A regulator board under a quadcopter's body needs a box that comes off quickly for service. The box fits between a cargo holder and the lower deck, 25 mm apart; heights are from the holder's top, and plan sizes from the centre of its post pattern. Four 6 mm posts, 43 x 53 mm apart, join holder and deck and carry cargo and landings, so the box bears none of that. The holder offers M2 threads at 55.6 x 50 mm. The board is 46 x 42 mm, its centre 0.25 mm nearer the nose than that of the posts, with holes for 2.2 mm tapping screws at 39 x 35 mm and its underside at 6.5 mm. It gives off a few watts, and its cables go up through a window in the deck. The cargo strap passes the holder outside x = ±33. Dry outdoor use, 300 a year.

Because the posts carry every load, this can be a thin box. I print it in PA12 with 1.2 mm walls, 62 x 62.5 mm in plan, which stays 2 mm inside the strap.

Four channels, 6.4 mm wide, let it slide down off the posts together with the holder. Long M2 screws pass from above through bosses into the holder's threads, so box, board and holder come off as one unit. The top has a 2 mm thick rim round a large opening, through which the board goes in and the cables come out. The board stands on four bosses at 6.5 mm, with pilot holes for its tapping screws.

A few watts in a closed box would heat the board, so air enters through a 13 x 3 mm slot in each flank and leaves by seven slots high in the rear wall. The edges are rounded by 2 mm at top and bottom.

The box is 24.6 mm high, which leaves 0.4 mm of play under the deck. At the full 25 mm it would have none, and a print only 0.2 mm too high would keep the holder off its posts and take the landings itself. The screws' seats lie at 22.2 mm, so that 25 mm screws reach 2.8 mm into the 3 mm holder and don't come out below.

CAD program (CadQuery, mm):

```python
"""Belly housing. Holds the regulators. It is screwed to the load holder, and slides off the holder's posts with it; the posts take every landing.
z = 0 is the ground and the nose points to -y; the holder's top is at z = 13, and the centre of its post pattern at x = 0, y = -8.25."""

import cadquery as cq

RUBBER_FOOT_H = 10  # height
HOLDER_T, BELLY_H = 3, 25
BELLY_Z = RUBBER_FOOT_H + HOLDER_T
KEEL = BELLY_Z + BELLY_H  # the underside of the bottom plate
BELLY_TOP = KEEL - 0.4  # play in height, so that a high print doesn't keep the holder off its posts
M2_CLEAR = 2.4
SPACER_D = 6
WALL, SIDE_X, PLAY = 1.2, 24.3, 0.2
PILOT_D, BOSS_D = 1.7, 5.2  # for tapping screws 2.2
BELLY_X, BELLY_Y, BELLY_R = 31, (-39.5, 23), 4
BELLY_MID = sum(BELLY_Y) / 2
REGULATOR_AT = (0, -8.5, BELLY_Z + 6.5)
REGULATOR_HOLES = (39, 35)


def four(dx, dy, x=0, y=0):
    """The corners of a hole pattern."""
    return [(x + a * dx / 2, y + b * dy / 2) for a in (1, -1) for b in (1, -1)]


def prism(inset_x, inset_y, radius, z0, z1):
    """A block with rounded corners, set in from the sides of the belly."""
    return (
        cq.Workplane("XY", origin=(0, BELLY_MID, z0))
        .rect(2 * (BELLY_X - inset_x), BELLY_Y[1] - BELLY_Y[0] - 2 * inset_y)
        .extrude(z1 - z0)
        .edges("|Z")
        .fillet(radius)
    )


HOLDER_POSTS = four(43, 53, 0, BELLY_MID)
BELLY_SCREWS = four(55.6, 50, 0, BELLY_MID)


def bosses(places, z0, z1, d=BOSS_D):
    return cq.Workplane("XY", origin=(0, 0, z0)).pushPoints(places).circle(d / 2).extrude(z1 - z0)


REGULATOR_SCREWS = four(*REGULATOR_HOLES, *REGULATOR_AT[:2])
BELLY_SCREW_Z = KEEL - 2.8  # M2 x 25 screws end just inside the holder

floor = BELLY_Z + WALL
belly = (
    prism(0, 0, BELLY_R, BELLY_Z, BELLY_TOP)
    .faces("<Z or >Z")
    .edges()
    .fillet(2)
    .cut(prism(WALL, WALL, BELLY_R - WALL, floor, BELLY_TOP - 2))
    .cut(prism(BELLY_X - SIDE_X + 0.5, 2.6, 2, floor, KEEL))
    .union(bosses(BELLY_SCREWS, floor - 0.2, BELLY_TOP - 1.5, 4.6))
    .union(bosses(BELLY_SCREWS, BELLY_SCREW_Z - 2, BELLY_TOP - 1.5, 5.8))
    .union(bosses(REGULATOR_SCREWS, floor - 0.2, REGULATOR_AT[2]))
    .cut(bosses(HOLDER_POSTS, BELLY_Z, KEEL, SPACER_D + 2 * PLAY))
    .cut(bosses(REGULATOR_SCREWS, REGULATOR_AT[2] - 5.6, REGULATOR_AT[2], PILOT_D))
    .cut(bosses(BELLY_SCREWS, BELLY_Z, KEEL, M2_CLEAR))
    .cut(bosses(BELLY_SCREWS, BELLY_SCREW_Z, KEEL, 4.2))
)

# air slot in each flank
flank_slots = (
    cq.Workplane("YZ")
    .center(-5, BELLY_Z + 8.5)
    .slot2D(13, 3, 90)
    .extrude(BELLY_X, both=True)
)

# air slots high in the rear wall, out of the spray
rear_slots = (
    cq.Workplane("XZ", origin=(0, BELLY_Y[1], 0))
    .center(0, KEEL - 9)
    .rarray(5, 1, 7, 1)
    .slot2D(10, 2.4, 90)
    .extrude(WALL)
)

result = belly.cut(flank_slots).cut(rear_slots)
```
